- Forty a year, one in each plasma gantry.
- Gives thread to the screws that hold two cable trays on the back of a steel box beam, whose wall is only 3 mm.
- The beam is 1,644 mm long and open at its ends. No hand reaches its middle.
- Screws: M5 × 12 through 1.2 mm of tray and the wall, at 35, 255, 475 and 695 mm each side of the beam's middle.
- Two countersunk M4 holes in the wall, 790 mm each side of the middle, can keep the part in place while the trays are off.
- Room inside: 40 mm high, 20 mm deep.
- Load: a few newtons a screw from trays and chain, with constant vibration. Low mass matters, since the beam moves.

Eight loose nuts cannot be held inside a closed beam, so one long bar carries all the threads and slides in from the end. It is sawn from 12.7 × 7.94 mm flat.

The screws have about 7.8 mm left after tray and wall, so the 7.94 mm thickness uses their full length and gives M5 about 1.6 diameters of thread. That suits aluminium. The bar weighs about 0.44 kg, where steel would weigh 1.27 kg on a beam that has to accelerate.

All eight M5 holes go right through, as do the two M4 keeper holes at ±790 mm. With the keepers in, the bar stays against the wall when every tray screw is out. It runs 15 mm past each keeper, so it is 1,610 mm long and ends 17 mm inside the beam.

CAD program (OpenSCAD, mm):

```openscad
// Tray nut bar.

$fn = 96;

nut_bar = [12.7, 7.94];
bar_end = 15;
bar_keepers = [-790, 790];  // a screw near each end keeps the beam's bars in place when the others are out
ends = [-1, 1];  // left, right
tray_l = 730;
tray_holes = [-330, -110, 110, 330];
tray_screws = [for (s = ends, x = tray_holes) s * tray_l / 2 + x];
d = 5;
keeper_d = 4;
eps = 0.01;

module nut_bar(holes, d, section, keepers) {
    first = min(concat(holes, keepers));
    last = max(concat(holes, keepers));

    difference() {
        translate([first - bar_end, -section[0] / 2, 0])
            cube([last - first + 2 * bar_end, section[0], section[1]]);
        for (x = holes)
            translate([x, 0, -eps])
                cylinder(h = section[1] + 2 * eps, d = d);
        for (x = keepers)
            translate([x, 0, -eps])
                cylinder(h = section[1] + 2 * eps, d = keeper_d);
    }
}

nut_bar(tray_screws, d, nut_bar, bar_keepers);
```
